A small radio-controlled toy rests its front end on one swivelling castor. This is the castor's wheel.

1. It turns on a fixed steel pin of 2.5 mm, whose centre is 5 mm above the floor.
2. The fork's cheeks are 5.4 mm apart at the pin. The underside of the fork's top plate is 8.5 mm above the pin's centre.
3. The pin trails the swivel axis by 4.5 mm, and the wheel must let the fork swing round easily when the toy turns on the spot.
4. Load: up to the toy's whole weight, 10 N.
5. Speed: 1.05 m/s, about 2,000 rpm.
6. Use: indoors on hard floors, with some dust. It must not mark them.
7. Quantity: 100,000 a year.

The pin's height fixes the diameter at 10 mm, so the free choices are material, width and profile. Acetal runs on steel without a bush and moulds in one shot.

The wheel is 5 mm wide, which leaves 0.2 mm to each cheek. Its bore is 2.65 mm, for 0.15 mm of play on the pin. The tread is crowned: 10 mm across in the middle and 9.6 mm towards the sides, with rounded edges. It therefore touches the floor in a narrow band and scrubs little as the fork swings. The crown also gives draft to both sides of a parting line at mid-width.

The bore sees 10/(2.5 × 5) = 0.8 MPa at about 0.26 m/s. Their product, 0.21 MPa·m/s, is about twice the 0.1 or so that dry acetal bears on steel in steady running. The pin therefore needs a trace of grease at assembly, and wear of the bore still needs a running test.

CAD program (CadQuery, mm):

```python
"""Castor wheel."""

import cadquery as cq

PIN = 2.5
PLAY = 0.15
CASTOR_D = 10
CASTOR_W = 5

wheel = (
    cq.Workplane("XZ")
    .polyline([
        ((PIN + PLAY) / 2, -CASTOR_W / 2),
        (CASTOR_D / 2 - 0.2, -CASTOR_W / 2),
        (CASTOR_D / 2, 0),
        (CASTOR_D / 2 - 0.2, CASTOR_W / 2),
        ((PIN + PLAY) / 2, CASTOR_W / 2),
    ])
    .close()
    .revolve(360, (0, 0, 0), (0, 1, 0))
    .faces("|Z")
    .edges(cq.selectors.RadiusNthSelector(1))
    .fillet(1)
)

result = wheel
```
